- Joins a carrying handle to the side of a drone's guard, at one end of the handle.
- Datum: midway between two guard posts; x outward, y along the side, z up from mid-height.
- Posts with M3 threads at y = ±8.5. Rims 3 mm thick cover them at z = ±38 to ±41, with round bosses of 4.5 mm radius.
- A 6 mm strut stands between the posts. Between the rims it reaches x = 4; through the rims and outside them, up to z = ±50.5, it reaches only x = -2.
- Handle: tube of 23 mm outside diameter along y, entering from the -y side and ending at y = 6. Gloved fingers need 30 mm between tube and guard.
- Two people lift 17 kg by four such brackets; with a jerk, 84 N each.
- 160 a year, no moulds.

Fingers need room, so the handle's axis goes 53 mm out, which leaves 37 mm between tube and bosses. At that distance 84 N makes 4.5 N m. A single foot would twist its rim, so the bracket is a V with one foot on each rim. Their height apart turns the moment into about 56 N of push and pull.

I print it in nylon powder: the V, the round socket and a hollow inside would otherwise need several pieces. Side walls are 2.5 mm. Two 6 mm holes from the socket let the loose powder out before the tube closes it.

The tube goes 22 mm deep into a 23.3 mm bore, which leaves room for adhesive. Just outside the rim each limb of the V is 5 mm deeper than its foot, which stiffens its root. The feet are 5 mm thick, with 5.2 mm holes for metal sleeves, because nylon creeps under a screw and the clamp would fade.

The model, in CadQuery:

```python
"""Handle bracket. A V whose feet grip both rims; the origin lies between its two posts, the socket opens toward -y."""

import math
import cadquery as cq

ROTOR = 180  # from the handle's middle to the origin, along y
PLATE = 3
BODY_IN = 35  # inner face of a plate of the drone's body, from mid-height; the rims begin at its outer face
RIM_IN = BODY_IN + PLATE
RIM_OUT = RIM_IN + PLATE
PLAY = 0.1  # added to the toes' radius; also a margin in picking edges
PRINT_PLAY = 0.15  # each side, in printed pieces
LIMITER_HOLE = 5.2
BOSS_R = 4.5  # rim round a post
PAIR = 8.5  # posts on both sides of a strut
HANDLE_X = 53
HANDLE_D = 23
HANDLE_HALF = 186
BRACKET_W, BRACKET_FOOT, BRACKET_NOSE_R, BRACKET_SLOPE = 26, 5, 14.5, 32
BRACKET_BOSS, BRACKET_CROTCH, BRACKET_WALL = (27, 3), 41, 2.5
BRACKET_HOLLOW = [(10, 41, 1), (10, 35, 2), (36, 9, 2), (43, 12, 6), (50, 16, 1)]


def outline(points):
    """A closed XZ profile of straight lines through (x, z) or (x, z, radius of that corner)."""
    profile = cq.Workplane("XZ")
    for i, here in enumerate(points):
        before, after = points[i - 1], points[(i + 1) % len(points)]
        p, r = cq.Vector(*here[:2]), here[2] if len(here) > 2 else 0
        a, b = (cq.Vector(*before[:2]) - p).normalized(), (cq.Vector(*after[:2]) - p).normalized()
        half = a.getAngle(b) / 2
        reach = r / math.tan(half)
        start, end = p + a * reach, p + b * reach
        profile = profile.lineTo(start.x, start.y) if i else profile.moveTo(start.x, start.y)
        if r:
            middle = p + (a + b).normalized() * (r / math.sin(half) - r)
            profile = profile.threePointArc((middle.x, middle.y), (end.x, end.y))
    return profile.close()


top, heel = RIM_OUT + BRACKET_FOOT, BOSS_R + 0.7
apex = HANDLE_X + BRACKET_NOSE_R / math.sin(math.radians(BRACKET_SLOPE))
knee = apex - top / math.tan(math.radians(BRACKET_SLOPE))
upper = [(knee, top, 6), (-BOSS_R, top), (-BOSS_R, RIM_OUT), (heel, RIM_OUT), (heel, RIM_OUT - 5)]
lower = [(x, -z, *r) for x, z, *r in reversed(upper)]
bracket = (
    outline([(apex, 0, BRACKET_NOSE_R)] + upper + [(BRACKET_CROTCH, 0, 8)] + lower)
    .extrude(BRACKET_W / 2, both=True)
    .faces("<Y or >Y")
    .edges()
    .filter(lambda e: e.Center().x > heel + PLAY or abs(e.Center().z) > top - PLAY)
    .fillet(1.2)
)

# round toes, and a notch for the strut
posts = cq.Workplane("XY").pushPoints([(0, PAIR), (0, -PAIR)])
toes = posts.circle(BOSS_R + PLAY).extrude(top + 1, both=True)
notch = cq.Workplane("XY").center(-BOSS_R, 0).rect(2 * BOSS_R, BRACKET_W + 2).extrude(top, both=True).cut(toes)
holes = (
    cq.Workplane("XY")
    .pushPoints([(0, PAIR), (0, -PAIR)])
    .circle(LIMITER_HOLE / 2)
    .extrude(top, both=True)
)
bracket = bracket.cut(notch).cut(holes)

boss = (
    cq.Workplane("XZ", origin=(HANDLE_X, -BRACKET_W / 2, 0))
    .circle(BRACKET_BOSS[0] / 2 - 0.4)
    .extrude(BRACKET_BOSS[1])
)
mouth = BRACKET_W / 2 + BRACKET_BOSS[1]
socket = (
    cq.Workplane("XZ", origin=(HANDLE_X, -mouth, 0))
    .circle(HANDLE_D / 2 + PRINT_PLAY)
    .extrude(-(mouth + HANDLE_HALF - ROTOR + 0.5))
)
bracket = bracket.union(boss).cut(socket)
bracket = bracket.faces("<Y").edges(cq.selectors.RadiusNthSelector(0)).chamfer(0.5)

hollow = outline(BRACKET_HOLLOW).extrude(BRACKET_W / 2 - BRACKET_WALL, both=True)
bracket = bracket.cut(hollow).cut(hollow.mirror("XY"))

for side in (1, -1):  # the powder runs out through the socket
    drain = cq.Plane(origin=(HANDLE_X, 0, 0), xDir=(0, 1, 0), normal=(-1, 0, side))
    bracket = bracket.cut(cq.Workplane(drain).circle(3).extrude(HANDLE_D))

result = bracket
```
